At the rear of a servo motor, this hub carries the magnet ring that the speed and position sensors read. Sizes run rearward from the rear face of the ball bearing in front of it.

- Shaft 9.98 mm across; key 3 × 3 × 12 mm, centred at 10 mm, its top 6.2 mm from the axis.
- An M8 nut bears on the hub at 21.5 mm. Through the hub it also clamps the bearing's inner ring, 18.4 mm across. The hub must not touch anything else of the bearing.
- The hub passes a fixed wall with a 25 mm hole, from 1.5 to 6.5 mm.
- Magnet ring: 18.05 mm bore, 24 mm outside, 11.5 mm long, from 10 to 21.5 mm, glued on. A spring pin 1.5 × 4 mm at 11.4 mm, 150° round from the key, counter-clockwise seen from the rear, fixes its angle.
- 3,000 rpm, about 100 °C; 5,000 a year.

The hub is a spacer, a key seat and a magnet carrier in one, all round but for a keyway and a pin hole. Free-cutting steel turns quickly, and being magnetic it also closes the ring's flux on the inside.

The 17 mm nose is smaller than the bearing's inner ring, so the nut's force passes only through that ring. It also clears the wall's hole by 4 mm. A collar, 21 mm across and 2 mm thick, ends at 10 mm and gives the magnet ring a stop. Behind it the seat is 18 mm, with a thin gap for glue.

The keyway is broached right through, since a broach can't stop in a blind end. Its floor lies 6.4 mm from the axis, 0.2 mm above the key, and leaves 2.6 mm of wall under the ring.

The pin's hole is 2 mm deep, so half of the pin stands out for the ring. It is drilled in a jig that locates on the keyway, which ties the poles to the shaft.

The part in build123d (millimetres):

```python
"""Tacho hub."""

import math
from build123d import *

FRONT_L = 25
HOUSING_L = 119
HOUSING_X = FRONT_L
REAR_X = HOUSING_X + HOUSING_L
LEAD_IN = 0.5
REAR_BEARING = (12, 32, 10, 18.4)  # 6201
REAR_BEARING_X = REAR_X
HUB_X = REAR_BEARING_X + REAR_BEARING[2]
RING_SEAT_D = 18
RING_X = 164
RING_L = 11.5
RING_PIN, RING_PIN_DEEP, RING_PIN_Z, RING_PIN_TURN = (1.5, 4), 2, 1.4, 150  # clocks the ring by a notch between two poles
NUT_X = RING_X + RING_L
HUB_BORE, HUB_NOSE_D, HUB_COLLAR_D, HUB_COLLAR_T = 10, 17, 21, 2
HUB_KEY = (3, 3, 12)
HUB_KEYWAY_R = 6.4


def polar(r, turn):
    return r * math.cos(math.radians(turn)), r * math.sin(math.radians(turn))


def radial(r, turn, z):
    """A plane r from the axis that faces outward."""
    return Plane(origin=(*polar(r, turn), z), x_dir=(0, 0, 1), z_dir=(*polar(1, turn), 0))


def outline(*corners, plane=Plane.XY):
    """A polygon through corners (u, v) or (u, v, radius)."""
    with BuildSketch(plane) as sketch:
        Polygon(*[c[:2] for c in corners], align=None)
        for u, v, radius in (c for c in corners if len(c) == 3):
            fillet(sketch.vertices().sort_by_distance((u, v, 0))[0], radius)
    return sketch.sketch


def half(*corners):
    """Half the section of a round piece: corners (radius, z)."""
    return outline(*corners, plane=Plane.XZ)


def drill_point(d):
    return d / 2 / math.tan(math.radians(59))


HUB_L, HUB_PIN_Z = NUT_X - HUB_X, RING_X + RING_PIN_Z - HUB_X
HUB_PATH = [(HUB_NOSE_D / 2, 0), (HUB_NOSE_D / 2, RING_X - HUB_X - HUB_COLLAR_T), (HUB_COLLAR_D / 2, RING_X - HUB_X - HUB_COLLAR_T),
            (HUB_COLLAR_D / 2, RING_X - HUB_X), (RING_SEAT_D / 2, RING_X - HUB_X), (RING_SEAT_D / 2, HUB_L - LEAD_IN), (RING_SEAT_D / 2 - LEAD_IN, HUB_L)]

r, pin = HUB_BORE / 2, RING_PIN[0] / 2
mouth = radial(RING_SEAT_D / 2, RING_PIN_TURN, HUB_PIN_Z)
with BuildPart() as part:
    revolve(half(*HUB_PATH, (r, HUB_L), (r, LEAD_IN), (r + LEAD_IN, 0)), Axis.Z)
    Box(HUB_KEYWAY_R, HUB_KEY[0], HUB_L, align=(Align.MIN, Align.CENTER, Align.MIN), mode=Mode.SUBTRACT)
    revolve(mouth * half((0, 0), (pin, 0), (pin, -RING_PIN_DEEP), (0, -RING_PIN_DEEP - drill_point(2 * pin))), mouth.location.z_axis, mode=Mode.SUBTRACT)

result = part.part
```
